Design the loose cover for the pan of a laboratory water bath that runs at up to 100 °C. Heights are from the top of the pan's rim.

- The rim measures 354 x 325 mm outside. The mouth is 326 x 298 mm with 37 mm corners and a 4 mm edge radius. The rim is flat beyond 334 x 306 mm.
- The lid must stay on the rim when pushed sideways, and let no pressure build up.
- Condensate drips back into the pan.
- A bar handle, 106 mm long, is welded on top. Its ends are flat for 10 mm; between them it hangs 6.4 mm below its seats and rises 1.6 mm above them. It must stay below the lid's border, with 10 mm for fingertips under it.
- Vessels stand 110 mm below the rim. Leave them 85 mm of height everywhere.
- Lifting takes less than 10 N.
- It is washed and wiped with ethanol.
- 3,000 a year.

Steam, washing and ethanol call for stainless steel 304, and 3,000 a year can carry a press tool. The sheet is 0.6 mm: 349 x 320 x 0.6 mm weighs about 0.53 kg, so lifting takes little over 5 N.

A flat border lies on the rim without a gasket, so steam can escape. Inside it the panel sinks 8.5 mm into the mouth with about 5 mm of play on each side. Pushed fully across, the border still overlaps the flat rim by 2 mm. Condensate forms inside the mouth and falls back.

The centre is raised 2 mm over 248 x 222 mm, which stiffens the thin sheet. In its middle is a round finger dish, 94 mm across and 16 mm deep. A ring around it, raised 0.8 mm, gives the handle flat seats 5.7 mm below the border's top.

The dish leaves 10.4 mm under the bar. Its underside hangs 22.5 mm below the rim, which leaves vessels 87 mm. Its sloping sides and rounded corners let it be drawn in one stroke.

The lid can burn the user: over a bath at 100 °C the dish and the steel bar come close to that heat, far too hot for bare fingertips. So a hot-surface symbol 20 mm high is etched into the raised centre beside the dish, 0.05 mm deep and blackened, with no label to peel off in steam or ethanol. It warns but doesn't cool the bar, so the writer of the bath's instructions is asked to call for heat-proof gloves. Gloved fingertips won't go into the 10.4 mm under the bar, but they can pinch it from the sides, where the dish leaves over 35 mm each way.

CAD program (CadQuery, mm):

```python
"""Lid."""

import math

import cadquery as cq

MOUTH_L = 326
MOUTH_W = 298
LID_L, LID_W, LID_R, LID_T = 349, 320, 11, 0.6
SUNK, SUNK_DEPTH, CROWN, CROWN_H = (MOUTH_L - 8, MOUTH_W - 8, 50), 8.5, (248, 222, 26), 2
DISH_D, DISH_FLOOR_D, DISH_DEPTH, RING_D, RING_H = 94, 58, 16, 110, 0.8
RING_Z = LID_T - SUNK_DEPTH + CROWN_H + RING_H
MARK_Y, MARK_DEPTH = -87, 0.05  # hot-surface symbol, etched and blackened


def skin(points, radii, thickness):
    """A sheet's section in the XZ plane; the metal lies to the right of the line."""
    points = [cq.Vector(*p) for p in points]
    runs = [(b - a).normalized() for a, b in zip(points, points[1:])]
    across = [cq.Vector(d.y, -d.x) * thickness for d in runs]
    near, far = [], []
    for i, radius in enumerate(radii):
        reach = radius * math.tan(runs[i].getAngle(runs[i + 1]) / 2)
        start = points[i + 1] - runs[i] * reach
        end = points[i + 1] + runs[i + 1] * reach
        near.append((start, end))
        far.append((end + across[i + 1], start + across[i]))

    first, last = points[0] + across[0], points[-1] + across[-1]
    section = cq.Workplane("XZ").moveTo(points[0].x, points[0].y)
    for start, end in near:
        section = section.lineTo(start.x, start.y).tangentArcPoint(end, relative=False)
    section = section.lineTo(points[-1].x, points[-1].y).lineTo(last.x, last.y)
    for start, end in reversed(far):
        section = section.lineTo(start.x, start.y).tangentArcPoint(end, relative=False)
    return section.lineTo(first.x, first.y).close()


def sheet(size, z, grow=0):
    """A flat rounded sheet with its upper face at z."""
    return (
        cq.Workplane("XY", origin=(0, 0, z - LID_T))
        .rect(size[0] + 2 * grow, size[1] + 2 * grow)
        .extrude(LID_T)
        .edges("|Z")
        .fillet(size[2] + grow)
    )


def outline(size):
    """The rounded rectangle as a path that starts on +x."""
    a, b, c = size[0] / 2, size[1] / 2, size[2]
    return (
        cq.Workplane("XY")
        .moveTo(a, 0)
        .lineTo(a, b - c)
        .tangentArcPoint((a - c, b), relative=False)
        .lineTo(c - a, b)
        .tangentArcPoint((-a, b - c), relative=False)
        .lineTo(-a, c - b)
        .tangentArcPoint((c - a, -b), relative=False)
        .lineTo(a - c, -b)
        .tangentArcPoint((a, c - b), relative=False)
        .close()
    )


def hot_mark(z):
    """The hot-surface symbol ISO 7010 W017, 20 mm high, to cut from a face at z."""

    def plane():
        return cq.Workplane("XY", origin=(0, MARK_Y, z - MARK_DEPTH))

    outer, inner = [
        plane()
        .polyline([(-h / 3**0.5, -h / 3), (h / 3**0.5, -h / 3), (0, 2 * h / 3)])
        .close()
        .extrude(1)
        for h in (20, 16.4)
    ]
    mark = outer.cut(inner).union(plane().center(0, -3.7).rect(11, 1).extrude(1))
    for x in (-3.5, -0.5, 2.5):  # three waves of heat
        wave = (
            plane()
            .moveTo(x, -2.2)
            .threePointArc((x - 0.4, -1), (x, 0.2))
            .threePointArc((x + 0.4, 1.4), (x, 2.6))
            .lineTo(x + 1, 2.6)
            .threePointArc((x + 1.4, 1.4), (x + 1, 0.2))
            .threePointArc((x + 0.6, -1), (x + 1, -2.2))
            .close()
        )
        mark = mark.union(wave.extrude(1))
    return mark


x, u, r, low = SUNK[0] / 2, CROWN[0] / 2, RING_D / 2, LID_T - SUNK_DEPTH
top = low + CROWN_H

rim = sheet((LID_L, LID_W, LID_R), LID_T).cut(sheet(SUNK, LID_T, 4))
wall = skin(
    [(x - 8, low), (x - 3.5, low), (x, LID_T), (x + 4, LID_T)], (3, 3), LID_T
).sweep(outline(SUNK), transition="transformed")
floor = sheet(SUNK, low, -8).cut(sheet(CROWN, low, 5))
step = skin(
    [(u - 2, top), (u, top), (u + 3, low), (u + 5, low)], (3, 3), LID_T
).sweep(outline(CROWN), transition="transformed")
crown = sheet(CROWN, top, -2).cut(
    cq.Workplane("XY", origin=(0, 0, top - LID_T)).circle(r + 4).extrude(LID_T)
)
crown = crown.cut(hot_mark(top))
dish = skin(
    [
        (0, top - DISH_DEPTH),
        (DISH_FLOOR_D / 2, top - DISH_DEPTH),
        (DISH_D / 2, RING_Z),
        (r, RING_Z),
        (r + 2, top),
        (r + 4, top),
    ],
    (15, 3, 2, 2),
    LID_T,
).revolve(360, (0, 0, 0), (0, 1, 0))

result = rim.union(wall).union(floor).union(step).union(crown).union(dish)
```
